Last shaft before the tool of a welding robot: a mitre gear drives it at one end, and it drives a ring gear at the other. Datum is the arm's front face.

Behind it:
- bearing 12 × 24 × 6 at 0 to 6, bearing 8 × 16 × 5 at 100 to 105, and a 13 mm tunnel between them;
- mitre gear, bore 8, from 105 on, cross-drilled 2.5 mm at 109.5;
- another shaft's axis crosses at 125; stay 5 mm short of it.

In front:
- ring gear of 63 teeth, module 1, at 15 to 24, on an axis 40 mm away;
- pocket 20.5 mm across and 27 mm deep.

A 0.2 mm shim against the front bearing sets the mitre gear. The ring gear takes 12 N m at peak, and this shaft turns at up to 284 rpm. The shaft goes in from the front. We can't harden or grind teeth. 600 a year.

The centre distance fixes the pinion: 2 × 40 / 1 − 63 = 17 teeth. Its tips are 19 mm across and pass the pocket. A separate pinion would need a key in a very small core, so shaft and teeth are one piece.

Teeth can't be hardened afterwards, so the bar is 42CrMo4 bought quenched and tempered to 34 HRC. It is turned on a centre, the journals are ground, and the teeth are hobbed last on those journals. The neck behind them is 14 mm, under the 14.5 mm root, so the hob runs out freely.

Diameters fall from front to back, 14, 12, 10 and 8 mm, and the shaft slides in through the tunnel. At peak the teeth push with 12 × 17/63 / 0.0085 = 381 N, or 405 N with their radial part. Over 22.5 mm to the front bearing's middle that bends the 12 mm journal by 405 × 22.5 / 170 = 54 MPa. The teeth are 10 mm wide, 1 mm more than the ring gear's.

The part in build123d (millimetres):

```python
"""Pinion shaft, along z with its teeth toward +z. The arm's front face is at z = 125, and the other shaft's axis crosses at z = 0."""

import math
from dataclasses import dataclass
from build123d import *

LEAD_IN = 0.5
LIGHT_PRESS = 0.008  # what the front journal is larger than its bearing's bore, k5
CENTRE = (0, 0)
PITCH = {3: 0.5, 4: 0.7, 5: 0.8, 6: 1, 8: 1.25, 10: 1.5, 12: 1.75, 16: 2}
TAP_DRILL = {3: 2.5, 4: 3.3, 5: 4.2, 6: 5, 8: 6.8, 10: 8.5, 12: 10.2, 16: 14}
DRILL_POINT = 140


def point(axis, level, spot=CENTRE):
    u, v = spot
    return Vector({"X": (level, u, v), "Y": (u, level, v), "Z": (u, v, level)}[axis[-1]])


def sense(way):
    return -1 if way[0] == "-" else 1


def level_plane(axis, level):
    return {"X": Plane.YZ.offset(level), "Y": Plane.XZ.offset(-level), "Z": Plane.XY.offset(level)}[axis[-1]]


def seat(way, level, spot=CENTRE, turn=0):
    """The place on a face, with its z along the way."""
    return Plane(point(way, level, spot), point(way, 0, (1, 0)), point(way, sense(way))).location * Rot(0, 0, turn)


def polar(radius, angle, centre=CENTRE):
    return (centre[0] + radius * math.cos(math.radians(angle)), centre[1] + radius * math.sin(math.radians(angle)))


def outline(corners):
    """The face inside a polygon with rounded corners."""
    spots, ends, edges = [Vector(c[0], c[1]) for c in corners], [], []
    for k, corner in enumerate(corners):
        here = spots[k]
        back, on = (spots[k - 1] - here).normalized(), (spots[(k + 1) % len(spots)] - here).normalized()
        radius, half = corner[2] if len(corner) > 2 else 0, math.radians(back.get_angle(on)) / 2
        ends.append([here + way * (radius / math.tan(half)) for way in (back, on)])
        if radius:
            crown = here + (back + on).normalized() * (radius / math.sin(half) - radius)
            edges.append(Edge.make_three_point_arc(ends[-1][0], crown, ends[-1][1]))
    edges += [Edge.make_line(a[1], b[0]) for a, b in zip(ends, ends[1:] + ends[:1]) if (a[1] - b[0]).length > 1e-6]
    return Face(Wire.combine(edges, 1e-5)[0])


def as_face(shape):
    return outline(shape) if isinstance(shape, list) else shape


def pad(axis, start, end, shape, draft=0, edge=0, mode=Mode.ADD):
    """An extrusion from one level to another; it narrows by the draft, and its far edge may be rounded."""
    face, way = level_plane(axis, start) * as_face(shape), point(axis, end - start)
    if face.normal_at().dot(way) < 0:
        face = -face
    solid = Solid.extrude(face, way)
    if draft:
        walls = [f for f in solid.faces() if abs(f.normal_at().dot(way.normalized())) < 0.5]
        solid = solid.draft(walls, Plane(point(axis, start), z_dir=way), draft)
    if edge:
        solid = solid.fillet(edge, solid.faces().sort_by(Axis((0, 0, 0), way))[-1].edges())
    return feature(solid, mode)


def spun(profile, axis="Z", centre=CENTRE, mode=Mode.ADD):
    """A body of revolution; the profile's corners are (radius, level)."""
    solid = Solid.revolve(Plane.XZ * outline(profile), 360, Axis.Z)
    return feature(seat("+" + axis, 0, centre, 0 if axis == "Z" else 200) * solid, mode)


def feature(solid, mode):
    if mode != Mode.PRIVATE:
        add(solid, mode=mode)
    return solid


@dataclass
class Holes:
    """A pattern of holes: "drill" through, "sink" with a flat floor, "cone" for a countersunk head, "tap" or "ream"."""
    way: str
    level: float
    spots: list
    across: float
    depth: float
    kind: str = "drill"
    blind: bool = True
    fine: float = 0  # the pitch, if it isn't the coarse one

    @property
    def pitch(self):
        return self.fine or PITCH[self.across]

    @property
    def pilot(self):
        if self.fine:
            return self.across - self.fine
        return TAP_DRILL[self.across] if self.kind == "tap" else round(self.across - 0.2, 1)

    @property
    def pilot_depth(self):
        return self.depth + (2 * self.pitch if self.kind == "tap" else 1)

    def solids(self):
        r = self.across / 2
        profile = [(0, 0), (r, 0), (r - self.depth * (self.kind == "cone"), -self.depth), (0, -self.depth)]
        if self.kind in ("tap", "ream") and self.blind:
            core = self.pilot / 2
            tip = core / math.tan(math.radians(DRILL_POINT / 2))
            profile[3:] = [(core, -self.depth), (core, -self.pilot_depth), (0, -self.pilot_depth - tip)]
        hole = spun(profile, mode=Mode.PRIVATE)
        return [seat(self.way, self.level, s) * hole for s in self.spots]

    def threads(self):
        floor = self.level - sense(self.way) * self.depth
        return [{"male": False, "d": self.across, "pitch": self.pitch, "from": list(point(self.way, self.level, s)), "to": list(point(self.way, floor, s))} for s in self.spots if self.kind == "tap"]


def machine(cuts):
    if cuts:
        add([solid for cut in cuts for solid in cut.solids()], mode=Mode.SUBTRACT)


@dataclass
class Turned:
    """A turned piece along z from the start; outside and inside are steps (diameter, up to z). Its edges are chamfered."""
    start: float
    outside: list
    inside: list = ()
    edge: float = LEAD_IN
    cones: list = ()  # (z, drop in radius, length), in place of the outer chamfer at that z

    @property
    def end(self):
        return self.outside[-1][1]

    def contour(self, inner=False):
        steps, out = (self.inside, -1) if inner else (self.outside, 1)
        corners, z, cones = [], self.start, {c[0]: c[1:] for c in self.cones if not inner}
        for k, (across, to) in enumerate(steps):
            r = across / 2
            drops = [out * (r - steps[j][0] / 2) if 0 <= j < len(steps) else r for j in (k - 1, k + 1)]
            a, b = (min(self.edge, drop / 2, (to - z) / 3) if drop > 0.3 else 0 for drop in drops)
            (a, rise), (b, fall) = cones.get(z, (a, a)) if a else (0, 0), cones.get(to, (b, b)) if b else (0, 0)
            corners += [(r - out * a, z), (r, z + rise)] if a else [(r, z)]
            corners += [(r, to - fall), (r - out * b, to)] if b else [(r, to)]
            z = to
        return corners or [(0, self.start), (0, self.end)]

    def profile(self):
        return self.contour() + self.contour(True)[::-1]


SPIN_MODULE = 1
SPIN_PINION = 17
MITRE_BACK = 20
TILT_END = 125
SMALL_BEARING, PINION_BEARING = (8, 16, 5), (12, 24, 6)  # 688 and 6901
BACKLASH = 0.02  # of each gear, in modules


def flank(module, teeth, backlash=BACKLASH):
    """Radius and half the angle of a 20 degree involute tooth, from root to tip."""
    pitch, pressure = module * teeth / 2, math.radians(20)
    base, root, tip = pitch * math.cos(pressure), pitch - 1.25 * module, pitch + module
    rows = []
    for k in range(7):
        r = root + (tip - root) * k / 6
        roll = math.acos(min(base / r, 1))
        rows.append((r, (math.pi / 2 - backlash) / teeth + math.tan(pressure) - pressure - math.tan(roll) + roll))
    return rows


def tooth_gaps(module, teeth, start, end):
    rows = [(r, 180 / teeth - math.degrees(half)) for r, half in flank(module, teeth)]
    sides = [[Vector(polar(r, side * angle)) for r, angle in rows] for side in (-1, 1)]
    beyond = Vector(rows[-1][0] + module, 0)
    rim = [Edge.make_line(sides[0][0], sides[1][0]), *(Edge.make_line(s[-1], beyond) for s in sides), *(Edge.make_spline(s) for s in sides)]
    gap = pad("Z", start, end, Face(Wire.combine(rim)[0]), mode=Mode.PRIVATE)
    add([Rot(0, 0, 360 * (k + 0.5) / teeth) * gap for k in range(teeth)], mode=Mode.SUBTRACT)


def tip_circle(module, teeth):
    return module * (teeth + 2)


PINION_SHIM = (12.1, 15, 0.2)
MITRE_PIN, MITRE_PIN_AT = 2.5, MITRE_BACK - 4.5
PINION_TEETH = (139, 149)
PINION_SHAFT = Turned(7.5, [(SMALL_BEARING[0], MITRE_BACK + SMALL_BEARING[2]), (10, TILT_END - PINION_BEARING[2] - 1), (PINION_BEARING[0] + LIGHT_PRESS, TILT_END + PINION_SHIM[2]),
                            (14, PINION_TEETH[0]), (tip_circle(SPIN_MODULE, SPIN_PINION), PINION_TEETH[1])], edge=0.3)
PINION_SHAFT_CUTS = [Holes("+X", 4, [(0, MITRE_PIN_AT)], MITRE_PIN, 8)]

with BuildPart() as shaft:
    spun(PINION_SHAFT.profile())
    machine(PINION_SHAFT_CUTS)
    tooth_gaps(SPIN_MODULE, SPIN_PINION, *PINION_TEETH)

result = shaft.part
```
